A cable box is screwed to the side of an instrument housing. The joint must keep out water to IP67; there is no air pressure to hold.

Datum: the middle of the joint. The box's opening is a cross made of two rectangles, 62 x 29 mm and 47 x 46 mm, sharing that middle. Four M4 screws pass at (±31.5, ±22.5), with holes of 4.5 mm. The two plastic faces stop 1.6 mm apart at the seal, and both are mouldings that may be slightly uneven. The box is taken off now and then for wiring, held upright, and the seal should stay with it. Temperature -10 to +60 °C. 3,000 a year.

Uneven plastic faces and only four small screws call for something soft. I choose closed-cell EPDM foam: it fills small gaps at low force, and closed cells don't soak up water.

At 2.4 mm thick it is squeezed by a third in the 1.6 mm gap, which suits foam, where solid rubber would take about a fifth.

The frame is 3 mm wide all round and follows the opening's cross shape, 68 x 52 mm over all. Its stepped-in corners leave the screws outside the seal, so their holes need no sealing of their own.

It is cut in one piece with a steel-rule die, so there are no joints to leak. An adhesive back keeps it on the box when the fitter takes that off.

The part in CadQuery (millimetres):

```python
"""Box gasket."""

import cadquery as cq

FOAM = 2.4
SEAL_W = 3
BOX = (68, 35)  # across the ends
BOX_MIDDLE = (53, 52)  # between the notched corners
CORNER_R = 2
NOTCH_R = 3.5


def outline(inset=0):
    """The box outline, its sides moved in by inset, as a block of foam."""
    ends = cq.Workplane("XY").rect(BOX[0] - 2 * inset, BOX[1] - 2 * inset).extrude(FOAM)
    middle = cq.Workplane("XY").rect(BOX_MIDDLE[0] - 2 * inset, BOX_MIDDLE[1] - 2 * inset).extrude(FOAM)
    return (
        ends.union(middle)
        .edges("|Z").edges("not (<X or >X or <Y or >Y)").fillet(NOTCH_R + inset)
        .edges("|Z").edges("<X or >X or <Y or >Y").fillet(max(CORNER_R - inset, 0.5))
    )


gasket = outline().cut(outline(SEAL_W))

result = gasket
```
